A mains connector needs a sprung contact for each of its three poles, 10 A each. It grips a flat pin and carries a wire.

Datum: z = 0 at the connector's face, x = y = 0 on the pin's axis.
- Pin: 2 mm thick in x, 4 mm in y, entering 12 or 15 mm deep, up to 0.2 mm off centre.
- Withdrawal: 3.3 to 17 N per contact.
- Chamber: starts at z = 5.65; 4 mm wide at its -y side and 3.8 mm at the +y floor, but 5 mm up to z = 7.2. It spans y = -2.6 to 2.7, and to 3.25 behind z = 14.1. The floor's long edges are rounded by 1.4 mm, and by 1.85 mm behind z = 14.1.
- Stops: a round tongue, 1.2 mm in radius, at z = 13.9 from the +y wall down to y = 2.55; a step at z = 20.1, below y = 0.2.
- Wire: 1.0 mm² stranded, along y = 2, bare from z = 20.5 to 24.5, joined permanently.
- Pins may reach 70 °C.
- 1,500,000 a year.

A spring that also carries 10 A, in these numbers, points to phosphor bronze strip folded in a progressive die and tinned.

Two leaves, 0.6 mm thick and 3.75 mm wide, close to 1.4 mm. The pin spreads each by 0.3 mm. Over 9.9 mm that takes about 7 N, nearer 8 N with the stiffening fold, at roughly 300 MPa by beam theory and an estimated 570 MPa at the root's peak. With 0.3 friction, two leaves hold 4.8 N.

The tips flare at 28° to a 2.5 mm opening, so a pin 0.2 mm off centre still enters. The folded box is 3.6 mm wide and has at least 0.1 mm free on either side in its chamber.

The fold runs into the leaves on a slant, which avoids a notch at their roots. Its front edge stops 0.1 mm behind the tongue; the box's rear shoulders at z = 20 stop about 0.1 mm short of the step. Behind a shallow neck, a barrel 3 mm long is crimped on the wire.

The model, in CadQuery:

```python
"""Socket contact."""

from math import atan2, copysign, cos, radians, sin
import cadquery as cq

WIRE_D = 1.05
STRIP_T = 0.6
BEND_R = 1.2
FOLD_Y = 1.35
LEAF_Y = -2.4
NECK_Y = 1.05
LEAF_GAP, FLARE, FLARE_L = 1.3, 28, 1.2
WAIST_Z, KNEE_Z, THROAT_Z, THROAT_L, BOX_Z, BOX_END = 7.1, 12.8, 13.6, 1.6, 17, 20
BARREL_Z, BARREL_END, CRIMP_W, CRIMP_H, CRIMP_R, WIRE_Y = 21, 24, 2.7, 2.2, 1, 2


def leaf_line():
    """The middle of a contact leaf as (x, z): root, knee, waist and flared tip."""
    wall, waist = BEND_R + STRIP_T / 2, (LEAF_GAP + STRIP_T) / 2
    return [(wall, BOX_Z), (wall, KNEE_Z), (waist, WAIST_Z),
            (waist + FLARE_L * sin(radians(FLARE)), WAIST_Z - FLARE_L * cos(radians(FLARE)))]


def leaf_side(offset):
    """One side of a leaf: its root, three points on each bend's arc, and its tip."""
    line = leaf_line()
    slants = [atan2(x1 - x0, z0 - z1) for (x0, z0), (x1, z1) in zip(line, line[1:])]

    def along_normal(point, slant, distance):
        return (point[0] + distance * cos(slant), point[1] + distance * sin(slant))

    points = [along_normal(line[0], slants[0], offset)]
    for corner, a, b in zip(line[1:-1], slants, slants[1:]):
        middle = (a + b) / 2
        radius = copysign(BEND_R + STRIP_T / 2, a - b)
        centre = along_normal(corner, middle, -radius / cos((a - b) / 2))
        points += [along_normal(centre, slant, radius + offset) for slant in (a, middle, b)]
    return points + [along_normal(line[-1], slants[-1], offset)]


def leaf():
    """One contact leaf, bent at its knee and waist."""
    outer, inner = leaf_side(STRIP_T / 2), leaf_side(-STRIP_T / 2)[::-1]
    return (
        cq.Workplane("XZ", origin=(0, FOLD_Y, 0))
        .moveTo(*outer[0])
        .lineTo(*outer[1])
        .threePointArc(outer[2], outer[3])
        .lineTo(*outer[4])
        .threePointArc(outer[5], outer[6])
        .lineTo(*outer[7])
        .lineTo(*inner[0])
        .lineTo(*inner[1])
        .threePointArc(inner[2], inner[3])
        .lineTo(*inner[4])
        .threePointArc(inner[5], inner[6])
        .lineTo(*inner[7])
        .close()
        .extrude(FOLD_Y - LEAF_Y)
    )


def channel(z0, z1, edge):
    """A length of the contact's U section, whose walls end at y = edge."""
    r, end = BEND_R + STRIP_T, edge - FOLD_Y
    return (
        cq.Workplane("XY", origin=(0, FOLD_Y, z0))
        .moveTo(r, end)
        .lineTo(r, 0)
        .threePointArc((0, r), (-r, 0))
        .lineTo(-r, end)
        .lineTo(-BEND_R, end)
        .lineTo(-BEND_R, 0)
        .threePointArc((0, BEND_R), (BEND_R, 0))
        .lineTo(BEND_R, end)
        .close()
        .extrude(z1 - z0)
    )


def throat():
    """The U's fold runs out into the leaves on a slant, so that their roots have no notch."""
    slant = (
        cq.Workplane("YZ", origin=(0, FOLD_Y, THROAT_Z))
        .polyline([(0, 0), (2 * BEND_R, 0), (2 * BEND_R, 2 * THROAT_L)])
        .close()
        .extrude(2 * BEND_R, both=True)
    )
    inside = (
        cq.Workplane("XY", origin=(0, FOLD_Y, THROAT_Z))
        .moveTo(BEND_R, 0)
        .threePointArc((0, BEND_R), (-BEND_R, 0))
        .close()
        .extrude(BOX_Z - THROAT_Z)
        .cut(slant)
        .faces("%CYLINDER")
        .val()
    )
    return cq.Workplane(obj=inside.thicken(STRIP_T))


def open_contact():
    """The contact without its barrel: two leaves on a U, whose rear shoulders bear on the step at z = 20.1, and a neck."""
    return (
        leaf()
        .mirror("YZ", union=True)
        .union(channel(BOX_Z, BOX_END, LEAF_Y))
        .union(throat())
        .union(channel(BOX_END, BARREL_Z, NECK_Y))
    )


def make_socket_contact():
    crimp = (
        cq.Sketch()
        .rect(CRIMP_W, CRIMP_H)
        .vertices()
        .fillet(CRIMP_R)
        .reset()
        .circle(WIRE_D / 2, mode="s")
    )
    # the barrel as crimped
    barrel = (
        cq.Workplane("XY", origin=(0, WIRE_Y, BARREL_Z))
        .placeSketch(crimp)
        .extrude(BARREL_END - BARREL_Z)
    )
    return open_contact().union(barrel)


result = make_socket_contact()
```
